Closes each end of a table axis and takes the blow if the table overruns. Positions are (across, up) in mm, from the centre line at rail seat level.

1. Bed end: 118 wide, underside at −18, M4 threads at (±30, −9).
2. Cover end: top at 36.5, M3 threads at (±54.5, 32).
3. Two buffer posts with M4 threads sit inside at (±44, 16). Together they push outward with an estimated 1.2 kN.
4. An M3 draw screw for the belt passes at (0, −10.5).
5. Deck sheets slide past lengthwise, from 3.2 to 4.7 up, with their edges 56 from the centre.
6. Parts of the decks cross 6.5 mm beyond the bed's end.
7. Indoor bench use, with glue drops. 1000 a year are needed.

Depth is the tight limit: 6.5 mm. A 6 mm plate of 6061 uses it and leaves 0.5 mm. It is milled in two clampings.

The buffers push between the two rows of screws. The 1.2 kN splits by lever into about 370 N on each M3 screw at the cover and 230 N on each M4 screw at the bed. Bending across the plate at the buffers is 1200 x 25 x 16/41 = 11.7 N m, or about 18 MPa over the width left between the holes.

The decks must slide past, so both lower corners are cut away outside 54.5 mm and below 6.2 mm. That leaves 1.5 mm beside each sheet and 1.5 mm above it, and 0.7 mm at the rounded inner corner.

The cover screws are countersunk; the other holes are plain clearance holes. Both ends use the same plate, and the draw screw's hole stays empty on one.

The model, in OpenSCAD:

```openscad
// Y end plate.

$fn = 96;

CLEAR = [[3, 3.4], [4, 4.5], [5, 5.5], [6, 6.6]];
FOOT_H = 15;
DECK_T = 1.5;
DECK_H = 136.2;
DECK_GROOVE = 3.5;
BED_BACK = -18;
BED_FLOOR = -13;
Y_BED_W = 118;
Y_END_T = 6;
Y_COVER_TOP = 36.5;
Y_COVER_BOSS = 9;
END_SCREWS = [[-30, -9], [30, -9]];
TENSIONER_T = 5;
Y_BUFFERS = [[-44, 16], [44, 16]];
Y_SEAT_Z = 148;
eps = 0.01;

module patch(x0, x1, y0, y1, r) {
    translate([(x0 + x1) / 2, (y0 + y1) / 2])
        offset(r = r)
            square([abs(x1 - x0) - 2 * r, abs(y1 - y0) - 2 * r], center = true);
}

module drill(d, deep) {
    translate([0, 0, -deep - eps])
        cylinder(d = d, h = deep + 2 * eps);
}

module countersink(d, deep) {
    drill(lookup(d, CLEAR), deep);
    translate([0, 0, -0.62 * d])
        cylinder(r1 = d / 2, r2 = 1.12 * d + eps, h = 0.62 * d + eps);
}

Y_GROOVE = FOOT_H + DECK_H - Y_SEAT_Z;
Y_COVER_PORTS = [for (k = [-1, 1]) [k * (Y_BED_W - Y_COVER_BOSS) / 2, Y_COVER_TOP - Y_COVER_BOSS / 2]];
DRAW_Z = BED_FLOOR + TENSIONER_T / 2;

difference() {
    linear_extrude(Y_END_T)
        difference() {
            patch(-Y_BED_W / 2, Y_BED_W / 2, BED_BACK, Y_COVER_TOP, 1.5);
            for (k = [-1, 1])  // the decks slide past
                patch(k * (Y_BED_W / 2 - DECK_GROOVE - 1), k * Y_BED_W, 2 * BED_BACK, Y_GROOVE + 2 * DECK_T, DECK_GROOVE);
        }
    translate([0, 0, Y_END_T]) {
        for (p = concat(END_SCREWS, Y_BUFFERS))
            translate(p) drill(lookup(4, CLEAR), Y_END_T);
        translate([0, DRAW_Z]) drill(lookup(3, CLEAR), Y_END_T);
        for (p = Y_COVER_PORTS)
            translate(p) countersink(3, Y_END_T);
    }
}
```
